If a stacker's tiller pins its operator against a wall, a big button on the end of the tiller's head meets the body and makes the truck back off. This is the button's cap.

- It sits on a sprung plastic stem, 12 mm square, which moves 3 mm. Datum: the stem's axis and a plane 4 mm above the head's end.
- The stem's tip lies 25.5 mm above that plane.
- The head's end is about 82 mm wide, and reaches from 43 mm ahead of the stem to 39 behind it. Seen from behind, its corners are rounded to 16 mm. The operator stands behind.
- The whole end must work as the button, with no edge that hurts and no gap for fingers on the operator's side.
- A body may lean on it with 200 N.
- It must stand out in colour.
- Yearly need: 300.

A hollow cap that covers the whole end of the head works wherever the body touches it. ABS, injection-moulded, gives the blue colour right through and a smooth skin; the wall is 2.5 mm.

The plan is 82 x 88 mm with 14 mm corners. The crown is about 29 mm high over the stem and falls to about 19 toward the operator, and its rim is rounded to 7 mm. The sides have 5° of draft, so the mould opens straight.

Toward the operator the cap's lower edge slopes down, from the datum plane beside the stem to 9 mm below it behind the head. A level edge would leave a gap of about 8 mm there and at the head's rounded corners, and a slot of that size takes a fingertip. The sloping edge leaves 3 to 4 mm behind the head and round both of the operator's corners, and still 1 mm when the button is pressed, so it can't rub over the 3 mm stroke. A sharp edge would hurt, so the whole lower edge is rounded to 0.8 mm on the outside.

Inside, a square socket 20 mm deep, 12.1 wide at its floor and 12.5 at its mouth, is glued onto the stem. The stem's tip bears on the socket's floor, so 200 N straight over the stem presses with only 1.4 MPa and the glue carries none of it.

Near the operator's edge, about 45 mm behind the stem, the same 200 N tips the cap with 9 N m. The socket takes this as a pair of forces, and each force pulls on half the depth of two walls. In a socket 8 mm deep with 1.4 mm walls the forces would lie some 5.3 mm apart, 1.7 kN each: 1700 / (2 x 1.4 x 4) = 152 MPa, where ABS yields at about 40. At 20 mm deep they lie 13.3 mm apart, 675 N each, and the walls are at least 2.5 mm thick. This brings the stress down to 675 / (2 x 2.5 x 10) = 14 MPa, with a peak of about 27 at the socket's mouth. Ribs as deep as the socket, and 1.5 mm thick at the crown, run on from its walls to the cap's sides, two fore and aft and two across, so that the 2.5 mm crown doesn't bend at the socket instead.

CAD program (build123d, mm):

```python
"""Belly button. z = 0 is the datum plane; the stem's axis stands at y = -15, and +y points to the operator."""

from build123d import *

DRAFT = 3
CAP_WALL = 2.5
DOWN = (0, 0, -1)
CUT = Mode.SUBTRACT


def outline(*corners):
    """A face through corners (u, v), or (u, v, radius) where one is rounded."""
    with BuildSketch() as sketch:
        with BuildLine():
            Polyline(*[c[:2] for c in corners], close=True)
        make_face()
        for u, v, radius in (c for c in corners if len(c) > 2 and c[2]):
            fillet(sketch.vertices().sort_by_distance((u, v, 0))[0], radius)
    face = sketch.face()
    return face if face.normal_at().Z > 0 else -face


def oblong(u, v, radius=0):
    u, v = (s if isinstance(s, tuple) else (-s / 2, s / 2) for s in (u, v))
    return [(u[0], v[0], radius), (u[1], v[0], radius), (u[1], v[1], radius), (u[0], v[1], radius)]


def shrunk(face, by):
    return Face(face.outer_wire().offset_2d(-by)) if by else face


def moulded(plan, parting, crown, radius, wall=0, draft=DRAFT):
    """A solid that rises with draft from its plan on the parting plane to a crown, which is drawn in YZ; with wall, the room inside it."""
    with BuildPart(mode=Mode.PRIVATE) as form:
        extrude(parting * shrunk(plan, wall), 120, parting.z_dir, taper=draft)
        extrude(Plane.YZ * shrunk(crown, wall), 200, both=True, mode=Mode.INTERSECT)
        edges = [edge for face in form.faces() if face.normal_at().dot(parting.z_dir) > 0.3 for edge in face.edges()]
        fillet([edge for edge in edges if edges.count(edge) == 1], radius - wall)
    return form.part


def socket_boss(across, low, floor, top, at=(0, 0)):
    """A boss under a cap, with a square socket that is glued onto a stem."""
    def square(wide):
        return outline(*oblong((at[0] - wide / 2, at[0] + wide / 2), (at[1] - wide / 2, at[1] + wide / 2)))

    extrude(Plane.XY.offset(top) * square(across + 6.3), top - low, DOWN, taper=1)  # leaves walls of 2.5 at the mouth
    extrude(Plane.XY.offset(floor) * square(across + 0.1), floor - low, DOWN, taper=-0.55, mode=CUT)


BELLY_STEM = -15
BELLY_FLOOR = 25.5
BELLY_FOOT = -10  # just under the lowest part of the cap's edge
SOCKET_DEPTH = 20
RIB_T = 1.5
RIB_AT = 7.5  # from the stem's axis, in line with the socket's walls
EDGE_R = 0.8


def belly_form(wall):
    crown = outline((-70, -20), (44, -20), (44, 14), (2, 29, 60), (-70, 28))
    return moulded(outline(*oblong(84, (-59, 30.5), 15)), Plane.XY.offset(BELLY_FOOT), crown, 7, wall, 5)


with BuildPart() as button:
    add(belly_form(0))
    # The lower edge slopes down toward the operator, and closes the gap to the head
    extrude(Plane.YZ * outline((-70, -20), (50, -20), (50, -14), (-10, 0, 40), (-70, 0)), 60, both=True, mode=CUT)
    foot = [edge for face in button.faces() if face.normal_at().Z < -0.3 for edge in face.edges()]
    fillet([edge for edge in foot if foot.count(edge) == 1], EDGE_R)
    with BuildPart(mode=Mode.PRIVATE) as room:
        add(belly_form(CAP_WALL))
        for at in (-RIB_AT, RIB_AT):  # the ribs stay standing in the room
            low, high = at - RIB_T / 2, at + RIB_T / 2
            for rib in (oblong((low, high), 150), oblong(100, (BELLY_STEM + low, BELLY_STEM + high))):
                extrude(Plane.XY.offset(BELLY_FLOOR + 1.5) * outline(*rib), SOCKET_DEPTH + 1.5, DOWN, taper=0.5, mode=CUT)
    add(room.part, mode=CUT)
    socket_boss(12, BELLY_FLOOR - SOCKET_DEPTH, BELLY_FLOOR, BELLY_FLOOR + 1.5, (0, BELLY_STEM))

result = button.part
```
